A sprung caster hangs under a truck's deck on a sliding carrier. Two posts, 88 mm either side of the slide's axis, hold the carrier up against its spring and keep it from turning.

Datum: the deck's underside.
- Deck: 15 mm thick, with a 16 mm hole for each post. A battery stands on top, so nothing may rise above it.
- Carrier at rest: lower face 143 mm below the datum. Each post passes through a 22 mm hole in it. The carrier rises 10 mm in use.
- From below, an M10 x 30 screw with a washer 28 mm across and 4 mm thick holds the carrier.
- These screws also wind the spring's 12 mm of preload on and off. At least 10 mm of thread must still hold when it is slack.
- Pull: 1.7 kN per post. The spring's coils come to 38 mm from the post's axis.
- Quantity: 600 a year.

The screw sets the design. Under its washer 26 mm of it enters the post, so letting out the 12 mm of preload leaves 14 mm engaged. The thread is therefore 29 mm deep, which keeps the screw from bottoming.

The post is 20 mm bright bar in S355, turned only at its ends. It is 143 mm long, so its foot lies level with the carrier's face and the washer clamps against it while the carrier stays free to rise. In the 22 mm hole it has 1 mm all round, enough to slide and still stop the carrier turning. Around the thread the pull gives only 1700 N / 236 mm² = 7 MPa.

At the top a 15.8 mm spigot enters the deck by 8 mm. The weld fills the hole above it, below the face on which the battery stands.

The model, in build123d:

```python
"""Stop post. z runs up from its foot; the deck's underside, the brief's datum, lies at z = 143."""

from build123d import *

PITCH = {3: 0.5, 4: 0.7, 5: 0.8, 6: 1, 8: 1.25, 10: 1.5, 12: 1.75}
LEAD_IN = 1
STOP_POST_THREAD = 29
SEAM_Z = 335
DECK_T = 15
DECK_LOW = SEAM_Z - DECK_T
CASTER_TOP = 175
SHIM_T = 2
CASTER_CARRIER_LOW = CASTER_TOP + SHIM_T
STOP_POST_D = 20
STOP_POST_L = DECK_LOW - CASTER_CARRIER_LOW
STOP_POST_SPIGOT = (16, 8)
CENTRE = ((0, 0),)


def level(z=0):
    return Plane.XY.offset(z)


def outline(plane, corners):
    """A polygon; a third number rounds that corner."""
    with BuildSketch(plane) as sketch:
        with BuildLine():
            Polyline([c[:2] for c in corners], close=True)
        make_face()
        for u, v, radius in (c for c in corners if len(c) == 3):
            fillet(sketch.vertices().sort_by_distance((u, v, 0))[0], radius)
    return sketch.sketch


def discs(plane, d, points=CENTRE):
    with BuildSketch(plane) as sketch:
        with Locations(*points):
            Circle(d / 2)
    return sketch.sketch


def half_section(corners):
    """Section of a turned piece from (diameter, z); a third number chamfers that corner."""
    points, out = [Vector(c[0] / 2, c[1]) for c in corners], []
    for k, (corner, point) in enumerate(zip(corners, points)):
        neighbours = (points[k - 1], points[(k + 1) % len(points)])
        out += [point + (n - point).normalized() * corner[2] for n in neighbours] if len(corner) == 3 else [point]
    return outline(Plane.XZ, [(p.X, p.Y) for p in out])


def drill(plane, d, depth, points=CENTRE):
    """Holes from the plane into the work behind it; a negative depth goes the other way."""
    extrude(discs(plane, d, points), -depth, mode=Mode.SUBTRACT)


def seats(plane, points=CENTRE, flip=False):
    """Places on a plane for screws and fittings, heads on the side that it faces."""
    return [plane.location * Pos(u, v) * Rot(180 * flip, 0, 0) for u, v in points]


def blind_hole(places, d, depth):
    """Holes that end in the drill's point."""
    section = half_section([(0, 0), (d, 0), (d, -depth), (0, -depth - 0.3 * d)])
    for place in places:
        revolve(section.moved(place), Axis.Z.located(place), mode=Mode.SUBTRACT)


def blind_thread(places, d, depth):
    """Tapped holes with their core holes three pitches deeper."""
    core, bottom = d - PITCH[d], depth + 3 * PITCH[d]
    blind_hole(places, core, bottom)
    for place in places:
        drill(Plane(place), d, depth)


STOP_POST_SECTION = [(0, 0), (STOP_POST_D, 0, LEAD_IN), (STOP_POST_D, STOP_POST_L, 0.3), (STOP_POST_SPIGOT[0] - 0.2, STOP_POST_L),
                     (STOP_POST_SPIGOT[0] - 0.2, STOP_POST_L + STOP_POST_SPIGOT[1], LEAD_IN), (0, STOP_POST_L + STOP_POST_SPIGOT[1])]

with BuildPart() as post:
    revolve(half_section(STOP_POST_SECTION))
    blind_thread(seats(level(), flip=True), 10, STOP_POST_THREAD)

result = post.part
```
